A hook holds a pod down by its lip, and this part carries the hook's pivot. Work from the base plate's top face; x runs along the pivot and y along the cylinder's rod.

The pivot is a 4 mm pin, 32 mm long, 30 mm above the base. The hook turns on it by 28° on a bush 12.8 mm long, and its leg reaches 24.9 mm from the pivot. The cylinder's fork drives that leg from one side. The fork is 12 mm wide and 10 mm high, centred 10 mm above the base, and moves 10 mm along y.

The base has two countersunk M4 holes at x = ±11.5, open from below. Another plate closes the space 37 mm up.

At full air pressure the pivot is loaded with 120 N along y and 150 N upwards. The pin must not turn or wander. 200 a year, indoors.

The hook needs support on both sides, so this is a U milled from 6061 bar, 32 x 16 mm and 36 mm high, then anodised. The slot is 13 mm wide: the bush gets 0.2 mm of end play, and the cylinder's fork passes with 0.5 mm on each side. It is open along y for the fork. The floor is 3 mm thick, which leaves 2 mm under fork and hook.

The pin is pressed into both cheeks, in holes 0.02 mm under size, so it stays put and the bush turns on it.

Each cheek is 9.5 mm thick because an M4 thread comes up into it from below, 10 mm deep. Strength would ask for less: 60 N at 27 mm above the floor bends a cheek with only about 4 MPa. The screws see more. Tipping over the 8 mm half-length plus the upward pull gives (120 · 30 / 8 + 150) / 2 = 300 N each, which is easy for M4.

CAD program (build123d, mm):

```python
"""Clamp clevis."""

from build123d import *

TIGHT = 0.02
PITCH = {2.5: 0.45, 3: 0.5, 4: 0.7, 5: 0.8, 6: 1, 8: 1.25, 10: 1.5}
DOWEL_D = 4
DOWEL_HOLE = 12


def both(v, about=0):
    return about - v, about + v


def grid(us, vs):
    return [(u, v) for u in us for v in vs]


CLAMP_Z = -21
CLEVIS_W = 32
CLAMP_BUSH_L = 12.8
SADDLE_Z = -51
CLEVIS_SCREWS_X = both(11.5)
CUT = Mode.SUBTRACT
FROM_FOOT = (Align.CENTER, Align.CENTER, Align.MIN)
WAY = {"+x": (1, 0, 0), "-x": (-1, 0, 0), "+y": (0, 1, 0), "-y": (0, -1, 0), "+z": (0, 0, 1), "-z": (0, 0, -1)}


def on_z(z, points):
    return [(u, v, z) for u, v in points]


def block(x0, x1, y0, y1, z0, z1, mode=Mode.ADD):
    with Locations((x0, y0, z0)):
        Box(x1 - x0, y1 - y0, z1 - z0, align=Align.MIN, mode=mode)


def rod(d, points, way, length, mode=Mode.ADD):
    with Locations(*[Plane(p, z_dir=WAY.get(way, way)) for p in points]):
        Cylinder(d / 2, length, align=FROM_FOOT, mode=mode)


def drill(d, points, way, depth):
    rod(d, points, way, depth, CUT)


def tap(m, points, way, depth):
    """Blind M threads; the core hole goes two pitches deeper."""
    drill(m - PITCH[m], points, way, depth + 2 * PITCH[m])
    drill(m, points, way, depth)


def dowel_holes(points, way, depth=DOWEL_HOLE):
    drill(DOWEL_D - TIGHT, points, way, depth)


length, floor, gap, pivot = 16, 3, CLAMP_BUSH_L + 0.2, CLAMP_Z - SADDLE_Z
height = pivot + 6
with BuildPart() as p:
    Box(CLEVIS_W, length, height, align=FROM_FOOT)
    block(*both(gap / 2), *both(length / 2), floor, height, CUT)
    dowel_holes([(-CLEVIS_W / 2, 0, pivot)], "+x", CLEVIS_W)
    tap(4, on_z(0, grid(CLEVIS_SCREWS_X, [0])), "+z", depth=10)

result = p.part
```
